- Hangs a gripper's central post under the floor of its drive box, centred on the lead screw.
- Datum: the screw's axis and the floor's underside.
- The screw's bearing housing reaches 10 mm below the floor as a 63.9 mm spigot.
- The floor has M16 threads on a 250 mm circle, on the x and y axes.
- Screw heads of 16 mm stand below the floor at ±85, ±85 mm, and a 24 mm grommet at -110, -66 mm.
- The post is a 120 mm square tube, turned 45°, so its corners point at the M16 threads. It is welded up from sheet and never quite straight.
- The screw moves a push rod inside the post. The rod slides in hubs that are screwed into the post's -y corner, so the bore must be true to that corner.
- Load: 6 kN hanging, plus 1.9 kNm if the gripper snags.
- 12 a year.

The screw heads rule out a square set along the axes. Turned 45°, parallel to the post, a 220 mm square passes them with 2 mm to spare and puts its corners where the M16 bolts are.

At worst one bolt pulls with about 9 kN, some 44 mm outside the post's corner. There the plate is about 150 mm wide. At 15 mm thick it sees roughly 70 MPa, which suits S355.

The post can't be trusted for alignment, so the flange is laser-cut and welded on first. Then its face and its 64 mm bore are machined on the finished post. The bore takes the spigot and centres the post on the screw. The four 17.5 mm holes only clamp. Plating follows.

The part in CadQuery (millimetres):

```python
"""Post flange. Its lower face is at z = 0, and the floor's underside at z = 15."""

import cadquery as cq

CLEAR = {5: 5.5, 6: 6.6, 8: 9, 10: 11, 12: 13.5, 16: 17.5, 20: 22}  # ISO 273
THRUST_SPIGOT = 64
JAW_TURN = 45
POST_FLANGE_W = 220
POST_FLANGE_T = 15
POST_FLANGE_CIRCLE = 250


def make_post_flange():
    return (
        cq.Workplane("XY")
        .rect(POST_FLANGE_W, POST_FLANGE_W)
        .extrude(POST_FLANGE_T)
        .edges("|Z")
        .fillet(10)
        .rotate((0, 0, 0), (0, 0, 1), JAW_TURN)
        .faces(">Z")
        .workplane(origin=(0, 0, POST_FLANGE_T))
        .cskHole(THRUST_SPIGOT, THRUST_SPIGOT + 1, 90)  # faced and bored after welding, true to the corner that holds the rod's hubs
        .polarArray(POST_FLANGE_CIRCLE / 2, 0, 360, 4)
        .hole(CLEAR[16])
    )


result = make_post_flange()
```
